Air at 0.5 MPa drives hot melt out of an aluminium cartridge at 120 °C, and its open top, 46 mm in bore and 47 mm outside, needs a closure that takes the air hose. With the cartridge's rim as zero, a hand-turned ring holds the closure down: its plate lies at 4 to 10 mm, has a 12.5 mm hole and is 53 mm wide inside, and its thread lets go after 7.5 mm. The ring must turn while the hose stands still, and must draw the closure out as it is undone, so that the pressure vents first; the hose's elbow has an M5 stud 5 mm long, and the yearly need is 200.

The pressure lifts the cap with 0.5 x π/4 x 46² = 830 N, which the ring takes. I turn the cap from 6061 bar, which stands 120 °C, and anodise it.

A 45.8 mm nose, 10 mm deep, enters the cartridge. Its groove is 42 mm in diameter, so a 42 x 2.5 mm O-ring is squeezed from 2.5 to 2 mm, or 20%. The groove ends 6.3 mm down. With 0.2 mm of play under the ring's stop, the seal is therefore free 1 mm before the ring's thread lets go.

A 50 mm flange, 4 mm thick, rests on the cartridge's rim and carries the ring. Above it an 11.95 mm boss passes through the ring's hole, with a groove for a retaining ring at 10.2 mm. The 0.2 mm of play lets the ring turn freely, yet it lifts the cap.

The boss is tapped M5, 8 mm deep, and a 4.2 mm bore leads the air through.

The model, in FreeCAD:

```python
"""Air cap. It plugs the cartridge's mouth, and stands still with its hose while the ring turns."""

import FreeCAD as App
import Part
from FreeCAD import Vector

LEAD_IN = 0.5
CIRCLIP_GROOVE = (11.5, 1.1)
CAP_D, CAP_T, CAP_BOSS, CAP_NOSE, CAP_GROOVE = 50, 4, (11.95, 13), (45.8, 10), (42, 3, 3.3)  # groove: diameter, depth under the flange, width
CAP_RING_T = 6
CAP_RING_PLAY = 0.2
TAP_DRILL = {3: 2.5, 4: 3.3, 5: 4.2, 6: 5, 8: 6.8, 10: 8.5, 15: 13.5, 16: 14}


def rod(d, reach):
    start, end = reach
    return Part.makeCylinder(d / 2, end - start, Vector(0, 0, start))


def turned(profile):
    """Revolves a profile of (diameter, z) about Z; a third number chamfers that corner."""
    corners = [Vector(d / 2, 0, z) for d, z, *_ in profile]
    points = []
    for i, (d, z, *edge) in enumerate(profile):
        corner = corners[i]
        if edge:
            for other in (corners[i - 1], corners[(i + 1) % len(corners)]):
                points.append(corner + (other - corner).normalize() * edge[0])
        else:
            points.append(corner)
    face = Part.Face(Part.makePolygon(points + [points[0]]))
    return face.revolve(Vector(0, 0, 0), Vector(0, 0, 1), 360)


(nose, reach), (groove, down, wide), (boss, top), (clip_d, clip_w) = CAP_NOSE, CAP_GROOVE, CAP_BOSS, CIRCLIP_GROOVE
clip = CAP_T + CAP_RING_T + CAP_RING_PLAY
part = turned([(0, top), (boss, top, LEAD_IN), (boss, clip + clip_w), (clip_d, clip + clip_w), (clip_d, clip), (boss, clip), (boss, CAP_T), (CAP_D, CAP_T, LEAD_IN), (CAP_D, 0),
               (nose, 0), (nose, -down), (groove, -down), (groove, -down - wide), (nose, -down - wide), (nose, -reach, 1), (0, -reach)])  # groove of a 42 x 2.5 O-ring
part = part.cut(rod(TAP_DRILL[5], (-reach, top)))
part = part.cut(rod(5, (top - 8, top)))  # M5 port

result = part
Part.show(result)
```
